The output shaft of a truck power take-off carries one gear and drives a propeller shaft.

Positions are from the housing's centre plane, positive toward the driven end.

- Two ball bearings, 35 mm bore and 17 mm wide, with inner faces at ±45.5 mm.
- Gear: 15.5 to 34.5 mm. Its splined bore has 38 teeth of module 1 and 20° pressure angle, 36.1 mm across the tips, for a 40 mm shaft. Two 1.75 mm circlips hold it.
- The same shaft must also serve a mirrored unit, with the gear at −34.5 to −15.5 mm.
- Seal lip: 35 mm diameter, at 68 mm.
- Yoke: 1-1/4 in bore, 45 mm deep, keyway for a 5/16 in square key 1-1/4 in long.
- Room: −68 to 140 mm.
- 300 N m, intermittent; gear load 6.9 kN; up to 2,000 rpm.
- 4,000 a year.

A 40 mm bright bar of 16MnCr5, to h11, covers the largest diameter, and the spline's tips keep its surface; a rolled bar of that size would leave nothing to turn off. It is turned, hobbed, milled, hardened and ground. The spline runs the whole 91 mm between the bearings, and its ends locate them. Its root is 35.5 mm, above the 35.01 mm journals, so the hob runs out freely.

Two pairs of circlip grooves, mirrored about the centre plane, serve both builds.

The driven end is 31.7 mm in diameter and 45.8 mm long, to enter the yoke. A 4 mm taper leads up to the 35 mm seal track, so the seal lip slides on without meeting a step. The key seat is 4.5 mm deep and 0.02 mm narrower than the key, which therefore stays in place while the yoke is fitted.

A 29.5 mm waist on the end is the thinnest section. With the full torque it sees 16 × 300,000/(π × 29.5³) = 60 MPa, before the key seat that cuts into it. Centre holes at both ends carry the shaft for grinding.

CAD program (FreeCAD, mm):

```python
"""Output shaft."""

import math
import FreeCAD as App
import Part
from FreeCAD import Vector

PRESSURE_ANGLE = math.radians(20)
SPLINE_MODULE = 1
SPLINE_TEETH = 38
SPLINE_D = 40
SPLINE_PLAY = 0.05
OUTPUT_W, OUTPUT_GEAR_Z = 19, 15.5
SHAFT_TIP, SHAFT_TAIL, SHOULDER, JOURNAL_D = 125.5, 63.5, 45.5, 35.01  # the journals are k5
END_D, END_L, LEAD_IN, WAIST_D, WAIST_FROM, WAIST_W = 31.7, 45.8, 4, 29.5, 14, 13
KEY_W, KEY_L, KEY_DEPTH, KEY_Z, KEY_GRIP = 7.94, 31.75, 4.5, 101, 0.02
KEY_X, KEY_SEAT_L = END_D / 2 - KEY_DEPTH, KEY_L - 1  # the key's corners meet the seat's round ends
CENTRE_D, CENTRE_DEPTH, CENTRE_SINK = 6.3, 10, 12
CLIP_GROOVE_D = 37.5
CLIP_GROOVE_W = 1.85
CLIP_GROOVES = [OUTPUT_GEAR_Z - CLIP_GROOVE_W, OUTPUT_GEAR_Z + OUTPUT_W]
CLIP_GROOVES += [-z - CLIP_GROOVE_W for z in CLIP_GROOVES]  # for the mirrored build

Z_AXIS = Vector(0, 0, 1)


def flank(module, teeth, thinning, start, end):
    """Three points of the involute beside a tooth gap that lies on +X, from one radius to another."""
    pitch_r, points = module * teeth / 2, []
    for r in (start, 0.6 * start + 0.4 * end, end):
        roll = math.acos(min(pitch_r * math.cos(PRESSURE_ANGLE) / r, 1))
        angle = (math.pi * module / 2 + thinning) / 2 / pitch_r + math.tan(roll) - roll - math.tan(PRESSURE_ANGLE) + PRESSURE_ANGLE
        points.append((r * math.cos(angle), r * math.sin(angle)))
    return points


def tooth_gap(module, teeth, thinning, tip_d, half_length):
    """The cutter for one tooth gap on +X, hobbed to full depth."""
    root_r = tip_d / 2 - 2.25 * module
    points = flank(module, teeth, thinning, root_r + 0.7 * module, tip_d / 2 + 0.1 * module)
    side = [Vector(x, y, -half_length) for x, y in points]
    other = [Vector(x, -y, -half_length) for x, y in points]
    root_x, root_y = root_r + 0.3 * module, 0.92 * side[0].y
    outside = Vector(side[2].x + module, 0, -half_length)
    root = [Vector(root_x, -root_y, -half_length), Vector(root_r, 0, -half_length), Vector(root_x, root_y, -half_length)]
    wire = Part.Wire([
        Part.Arc(*side).toShape(),
        Part.makeLine(side[2], outside),
        Part.makeLine(outside, other[2]),
        Part.Arc(other[2], other[1], other[0]).toShape(),
        Part.makeLine(other[0], root[0]),
        Part.Arc(*root).toShape(),
        Part.makeLine(root[2], side[0]),
    ])
    return Part.Face(wire).extrude(Vector(0, 0, 2 * half_length))


END_Z, WAIST_Z = SHAFT_TIP - END_L, SHAFT_TIP - WAIST_FROM
SHAFT_RIM = [(JOURNAL_D / 2 - 1, -SHAFT_TAIL), (JOURNAL_D / 2, 1 - SHAFT_TAIL), (JOURNAL_D / 2, -SHOULDER), (SPLINE_D / 2, -SHOULDER), (SPLINE_D / 2, SHOULDER),
             (JOURNAL_D / 2, SHOULDER), (JOURNAL_D / 2, END_Z - LEAD_IN), (END_D / 2, END_Z), (END_D / 2, WAIST_Z - WAIST_W - 1), (WAIST_D / 2, WAIST_Z - WAIST_W),
             (WAIST_D / 2, WAIST_Z - 1), (END_D / 2, WAIST_Z), (END_D / 2, SHAFT_TIP - 1), (END_D / 2 - 1, SHAFT_TIP)]

outline = [(0, -SHAFT_TAIL), *SHAFT_RIM, (0, SHAFT_TIP), (0, -SHAFT_TAIL)]
profile = Part.Face(Part.makePolygon([Vector(x, 0, z) for x, z in outline]))
shaft = profile.revolve(Vector(0, 0, 0), Z_AXIS, 360)

# spline
gap = tooth_gap(SPLINE_MODULE, SPLINE_TEETH, SPLINE_PLAY, SPLINE_D, SHOULDER)
gaps = [gap.rotated(Vector(0, 0, 0), Z_AXIS, i * 360 / SPLINE_TEETH) for i in range(SPLINE_TEETH)]
shaft = shaft.cut(gaps)

for z in CLIP_GROOVES:
    base = Vector(0, 0, z)
    groove = Part.makeCylinder(SPLINE_D, CLIP_GROOVE_W, base).cut(Part.makeCylinder(CLIP_GROOVE_D / 2, CLIP_GROOVE_W, base))
    shaft = shaft.cut(groove)

# half a pitch round, so that a tooth lies on +X, in line with the key
shaft = shaft.rotated(Vector(0, 0, 0), Z_AXIS, 180 / SPLINE_TEETH)

seat_r = (KEY_W - KEY_GRIP) / 2
seat_low, seat_high = KEY_Z - KEY_SEAT_L / 2, KEY_Z + KEY_SEAT_L / 2
low_left, low_right = Vector(KEY_X, -seat_r, seat_low), Vector(KEY_X, seat_r, seat_low)
high_left, high_right = Vector(KEY_X, -seat_r, seat_high), Vector(KEY_X, seat_r, seat_high)
key_seat = Part.Face(Part.Wire([
    Part.makeLine(low_right, high_right),
    Part.Arc(high_right, Vector(KEY_X, 0, seat_high + seat_r), high_left).toShape(),
    Part.makeLine(high_left, low_left),
    Part.Arc(low_left, Vector(KEY_X, 0, seat_low - seat_r), low_right).toShape(),
])).extrude(Vector(KEY_DEPTH + 1, 0, 0))  # 1 mm clear of the shaft
shaft = shaft.cut(key_seat)

sink_depth = CENTRE_SINK / 2 / math.tan(math.radians(60 / 2))
for z, inward in ((SHAFT_TIP, Vector(0, 0, -1)), (-SHAFT_TAIL, Vector(0, 0, 1))):
    end = Vector(0, 0, z)
    shaft = shaft.cut(Part.makeCylinder(CENTRE_D / 2, CENTRE_DEPTH, end, inward))
    shaft = shaft.cut(Part.makeCone(CENTRE_SINK / 2, 0, sink_depth, end, inward))

result = shaft
Part.show(result)
```
